Beside the screen of a robot's face, a thin upright line of light shows its mood. This part spreads the light of one lamp along the line and carries the lamp's board.

Datum: rear face of the face frame, middle of its slot; mm.

- Slot in the frame: 1.8 wide, 43.8 long with round ends, 1.6 deep. A clear lens covers its front.
- Frame's edge: about 18.5 outward of the slot's middle. The display's edge lies 7 inward.
- Lamp board: 20 × 13 × 0.8, its lamp side 6.5 behind the datum; one hole, 7 below the slot's middle.
- The light should look even, without a bright spot.
- No load but the board. Indoors, 20,000 a year.

The bar has to scatter light and hold a screw, so it is moulded in diffusing polycarbonate.

A rib 1.7 mm wide fills the slot with 0.05 mm of play on each side. It stands 1.5 mm forward, 0.1 mm short of the slot's front, so it cannot press on the lens.

Behind the frame the bar widens to a flange, 6 mm wide and 1.6 mm thick. It overlaps the slot by 2.1 mm all round, which gives the adhesive a land and stops stray light, and it stays inside the frame's edge.

One boss, 4.4 mm across at its tip, rises to the board's level and takes a 2 mm screw. It leaves the board 4.9 mm behind the flange. That is too close for one lamp: from behind the middle, it sends the ends of the line, 22 mm away, less than a hundredth of the direct light that the middle gets, and shows as a bright spot. So the board's designer is asked for a separate cheek board, 44 × 13 mm, because the small one also serves the hands and the belly. It carries eleven lamps, 4.2 mm apart along the slot's centre line, the two end ones half as bright again as the rest. By the same sum, every point of the line then gets over 80% of the direct light at the brightest.

The board's hole stays 7 mm below the middle, but moves 4 mm toward the robot's right. The boss stands there on an ear of the flange, 0.9 mm clear of the rib's side and so out of the lamps' light. The ear is 5 mm wide and ends 6.5 mm from the slot's middle. On the left cheek, where it points inward, that is 0.5 mm short of the display, so one bar serves both cheeks. All shapes lie along one direction, so a plain two-plate mould will do, gated at one end.

CAD program (CadQuery, mm):

```python
"""Light bar. Light guide beside the screen; it carries its lamp board.

The origin lies 3.5 in front of the brief's datum; +y is up, and +z points to the rear.
"""

from math import copysign, radians, tan
import cadquery as cq

DRAFT = 0.6  # ribs, pockets and bosses
SCREWS = {"case": (1.6, 20), "clamp": (1.6, 4), "hand": (1.6, 5), "small": (2.0, 6), "medium": (2.5, 8), "long": (2.5, 12), "large": (2.9, 9.5)}
LENS_T = 1.8
FACE_BACK = 3.5
LIGHT_BAR_Y = (-24, 18)
LIGHT_BAR_T = 1.6
LIGHT_BOARD_HOLE = (7, 0)
LIGHT_BAR_EAR = (4, 5)  # carries the boss beside the lamps' light, and clears the display on the left cheek: boss from the centre line, width


def turned(profile, at):
    """Revolves corners (radius, level) about the vertical through a point."""
    return cq.Workplane("XZ", origin=(*at, 0)).polyline(profile).close().revolve(360, (0, 0), (0, 1))


def boss(at, d, tip, root, draft=DRAFT):
    """A round post of diameter d at its tip, which thickens toward its root."""
    return turned([(0, tip), (d / 2, tip), (d / 2 + abs(root - tip) * tan(radians(draft)), root), (0, root)], at)


def bore(at, d, mouth, floor, lead, draft=0):
    """A round hole, with a lead-in chamfer at its mouth."""
    rim = [(d / 2 + lead, mouth), (d / 2, mouth + copysign(lead, floor - mouth))]
    return turned([(0, mouth), *rim, (d / 2 - abs(floor - mouth) * tan(radians(draft)), floor), (0, floor)], at)


def pilot(at, screw, mouth, floor):
    return bore(at, 0.8 * SCREWS[screw][0] + 0.06, mouth, floor, 0.2, DRAFT)


CHEEK_BOARD_Z = 10

half = (LIGHT_BAR_Y[1] - LIGHT_BAR_Y[0]) / 2
at = (LIGHT_BAR_EAR[0], -LIGHT_BOARD_HOLE[0])

guide = (
    cq.Workplane("XY", origin=(0, 0, FACE_BACK))
    .slot2D(2 * half + 1.7, 1.7, 90)
    .extrude(LENS_T + 0.2 - FACE_BACK)
)
ear = (
    cq.Workplane("XY", origin=(at[0] / 2, at[1], FACE_BACK))
    .slot2D(LIGHT_BAR_EAR[0] + LIGHT_BAR_EAR[1], LIGHT_BAR_EAR[1])
    .extrude(LIGHT_BAR_T)
)
bar = (
    cq.Workplane("XY", origin=(0, 0, FACE_BACK))
    .slot2D(2 * half + 6, 6, 90)
    .extrude(LIGHT_BAR_T)
    .union(guide)
    .union(ear)
    .union(boss(at, 4.4, CHEEK_BOARD_Z, FACE_BACK + LIGHT_BAR_T))
    .cut(pilot(at, "small", CHEEK_BOARD_Z, FACE_BACK + 0.55))
)

result = bar
```
